- Turns a small robot arm about an upright axis, joins the shoulder's two cheek plates and holds the thread of the lower journal.
- Datum: the swing axis; x out along the arm, angles from x.
- Pinion: axis 18 away, module 2 on a nine-tooth pitch, 25° pressure angle. Seen from this part it moves from 205° to 85° as the arm swings through its 120°. At mid travel, 145°, a gap of the pinion faces the axis.
- Cheeks: parallel to x, 3 thick, inner faces 4 apart, outer faces 10 apart; they can be slotted at this part's level.
- Journal: a brass sleeve, 4 outside, clamped to the underside by an M3 screw from below.
- Torque: 0.16 N m with the servo stalled.
- 400 a year, no lubrication.

The arm swings only 120°, so a sector will do. Five teeth stand 40° apart from 65° to 225°, with the middle one at 145° to enter the pinion's gap. At each end of travel one tooth still stands 20° beyond the line of centres, and with a contact ratio of about 1.15 the mesh is never lost.

Stall torque puts 0.16 N m / 9 mm = 18 N on a tooth. The tooth is 2.6 mm thick at its root, 3.9 mm below a load at its tip, so its form factor is 2.6² / (6 x 3.9 x 2) = 0.144. That is 18 / (3 x 2 x 0.144) = 21 MPa in a 3 mm plate, which acetal carries, as it yields at about 65. Acetal also runs dry and takes the melted-in M3 insert, in a 4 mm hole. Laser cutting suits teeth this coarse, and 0.2 mm of backlash covers its scatter.

On the arm's side, a seat 10 mm wide and a tab from x = 11 to 16 go into both cheeks, so the torque enters them at two places.

CAD program (CadQuery, mm):

```python
"""Shoulder gear. The shoulder's toothed sector, tabbed into both cheeks; a brass insert in it holds the lower journal"""

import math
import cadquery as cq

SHEET = 3
LEAD_IN = 0.5
WASHER, END_PLAY = 0.4, 0.1                 # at each face that turns
RUNNING_GAP = WASHER + END_PLAY
CHEEK_GAP = SHEET + 2 * RUNNING_GAP
CHEEK = (CHEEK_GAP + SHEET) / 2             # from the middle plane to each cheek's
CHEEK_FACE = CHEEK + SHEET / 2
GEAR_SEAT, GEAR_TAB = 7, (11, 16)
MODULE, TEETH, PRESSURE_ANGLE, BACKLASH = 2, 9, 25, 0.2  # teeth that a laser can cut
GEAR_CENTRES = MODULE * TEETH
TIP_R, ROOT_R = GEAR_CENTRES / 2 + 0.9 * MODULE, GEAR_CENTRES / 2 - 1.2 * MODULE
SWING_MIDDLE = 35                           # the swing servo is centred here
INSERT_HOLE = 4


def polar(radius, angle):
    return radius * math.cos(math.radians(angle)), radius * math.sin(math.radians(angle))


def tabs(length, width):
    """A strip whose two ends are tabs, with a lead-in at each corner."""
    return cq.Workplane("XY").box(length, width, SHEET).edges("|Z").chamfer(LEAD_IN)


def gear_sector(angles):
    """A hub with a tooth at each angle; each flank is one arc through three points of the involute."""
    base = GEAR_CENTRES / 2 * math.cos(math.radians(PRESSURE_ANGLE))

    def involute(radius):
        roll = math.acos(min(base / radius, 1))
        return math.degrees(math.tan(roll) - roll)

    def half_angle(radius):
        return 90 / TEETH - math.degrees(BACKLASH / 2 / GEAR_CENTRES) + involute(GEAR_CENTRES / 2) - involute(radius)

    radii = (base, (base + TIP_R) / 2 - 0.3, TIP_R)
    upper, lower = ([polar(r, k * half_angle(r)) for r in radii] for k in (1, -1))
    tooth = (
        cq.Workplane("XY")
        .lineTo(*lower[0])
        .threePointArc(lower[1], lower[2])
        .lineTo(*upper[2])
        .threePointArc(upper[1], upper[0])
        .close()
        .extrude(SHEET / 2, both=True)
    )
    sector = cq.Workplane("XY").circle(ROOT_R).extrude(SHEET / 2, both=True)
    for angle in angles:
        sector = sector.union(tooth.rotate((0, 0, 0), (0, 0, 1), angle))
    return sector


gear = (
    gear_sector([180 - SWING_MIDDLE + k * 360 / TEETH for k in range(-2, 3)])
    .union(cq.Workplane("XY").box(GEAR_SEAT, 2 * CHEEK_FACE, SHEET, centered=(False, True, True)))
    .union(cq.Workplane("XY").box(GEAR_TAB[1] + SHEET, CHEEK_GAP, SHEET, centered=(False, True, True)))
    .union(tabs(GEAR_TAB[1] - GEAR_TAB[0], 2 * CHEEK_FACE).translate((sum(GEAR_TAB) / 2, 0, 0)))
    .cut(cq.Workplane("XY").circle(INSERT_HOLE / 2).extrude(SHEET, both=True))
)

result = gear
```
